A steel carrier plate holds three planet axles at one end. We need the piece that supports their other ends and ties back to the plate, turning with it at up to 560 rpm.

Zero is the plate's rear face:
- Plate: 28 mm across, with three M2 screws on 22.4 mm from 60°, reaching to 3.7.
- Axles: 3.97 mm, on 20.4 mm from 0°, ending at 6.5.
- Planets: tips 15.87 mm, 4 mm wide, with a 0.2 mm washer on each side and 0.1 mm of play at each.
- Input sun, 6 mm, in the middle.
- Fixed cover behind: a wall at 6.8, and a collar of 12 mm diameter that reaches forward to 4.6.
- Ring gear round it all, bore 34.7 mm.

The overload is 5.75 N·m, or 188 N on each axle. It runs in grease. One per joint, 1,500 joints a year.

The planets need 4 + 2 × 0.2 + 2 × 0.1 = 4.6 mm between the two plates, so three posts of that height stand between them. Behind is a plate of 1.9 mm, flush with the axle ends and 0.3 mm clear of the cover.

The posts are what remains of a 28 mm disc once 16.8 mm pockets are cut for the planets, with almost 0.5 mm free round each. At the screws they are about 6 mm wide, enough for an M2 thread right through.

The central hole is 13 mm and clears the fixed collar by 0.5 mm. It leaves 1.7 mm of metal inside each axle hole and 1.8 mm outside.

The axles are already fixed in the steel plate, so the holes here are 4 H7 and slide on, with a bevel to find all three pins. Their position is held to 0.02 mm. 7075 carries 188 N an axle easily. After turning, posts, holes and threads are cut in one set-up.

CAD program (FreeCAD, mm):

```python
"""Input cage."""

import math
import FreeCAD as App
import Part
from FreeCAD import Vector

LEAD_IN = 0.3
EDGE = 0.15
M2 = 2
AXLE_PCD = 20.4
AXLE_D = 4
PLANETS = 3
INPUT_FACE = 4
SHIM_T = 0.2
END_PLAY = 0.1
PLANET_SIDE = SHIM_T + END_PLAY
INPUT_AXLE_L = 9
INPUT_POST = INPUT_FACE + 2 * PLANET_SIDE
POST_ANGLE, POST_INSIDE_D, PLANET_ROOM_D, CAGE_BORE = 180 / PLANETS, 17, 16.8, 13
CARRIER_D = 28
CARRIER_PLATE = 2.5
CARRIER_SCREW_PCD = 22.4
INPUT_CAGE_L = INPUT_AXLE_L - CARRIER_PLATE
INPUT_CAGE = (
    [(CARRIER_D, 0, EDGE), (CARRIER_D, INPUT_CAGE_L, LEAD_IN)],
    [(POST_INSIDE_D, 0), (POST_INSIDE_D, INPUT_POST), (CAGE_BORE, INPUT_POST), (CAGE_BORE, INPUT_CAGE_L, LEAD_IN)])


def polar(radius, angle):
    return Vector(radius * math.cos(math.radians(angle)), radius * math.sin(math.radians(angle)), 0)


def spaced(count, first=0):
    return [first + k * 360 / count for k in range(count)]


def bolt_circle(diameter, count, first=0):
    return [polar(diameter / 2, angle) for angle in spaced(count, first)]


def chamfered(outline):
    """Outside and inside as one loop of points in the XZ plane, with the chamfers cut."""
    outside, inside = outline
    loop = outside + inside[::-1]
    spots = [Vector(corner[0] / 2, 0, corner[1]) for corner in loop]
    points = []
    for k, (corner, spot) in enumerate(zip(loop, spots)):
        neighbours = spots[k - 1], spots[(k + 1) % len(loop)]
        cut = [spot + (other - spot).normalize() * corner[2] for other in neighbours] if corner[2:] else [spot]
        points.extend(cut)
    return points


def half_section(outline):
    points = chamfered(outline)
    return Part.Face(Part.makePolygon(points + points[:1]))


def bevelled_hole(diameter, depth, place, bevel=EDGE):
    hole = Part.makeCylinder(diameter / 2, depth, place)
    return hole.fuse(Part.makeCone(diameter / 2 + bevel, diameter / 2, bevel, place))


AXLE_PLACES = bolt_circle(AXLE_PCD, PLANETS)
INPUT_POST_PLACES = bolt_circle(CARRIER_SCREW_PCD, PLANETS, POST_ANGLE)


def cage(outline, post, axle_hole):
    """A plate with the axles' holes, and three posts that stand between the planets."""
    plate = half_section(outline).revolve(Vector(0, 0, 0), Vector(0, 0, 1), 360)
    for place in AXLE_PLACES:
        plate = plate.cut(Part.makeCylinder(PLANET_ROOM_D / 2, post, place))
    plate = plate.removeSplitter()
    for place in AXLE_PLACES:
        plate = plate.cut(bevelled_hole(axle_hole, post, place + Vector(0, 0, post), LEAD_IN))
    return plate


input_cage = cage(INPUT_CAGE, INPUT_POST, AXLE_D)
for place in INPUT_POST_PLACES:
    input_cage = input_cage.cut(Part.makeCylinder(M2 / 2, INPUT_CAGE_L, place))

result = input_cage.removeSplitter()
Part.show(result)
```
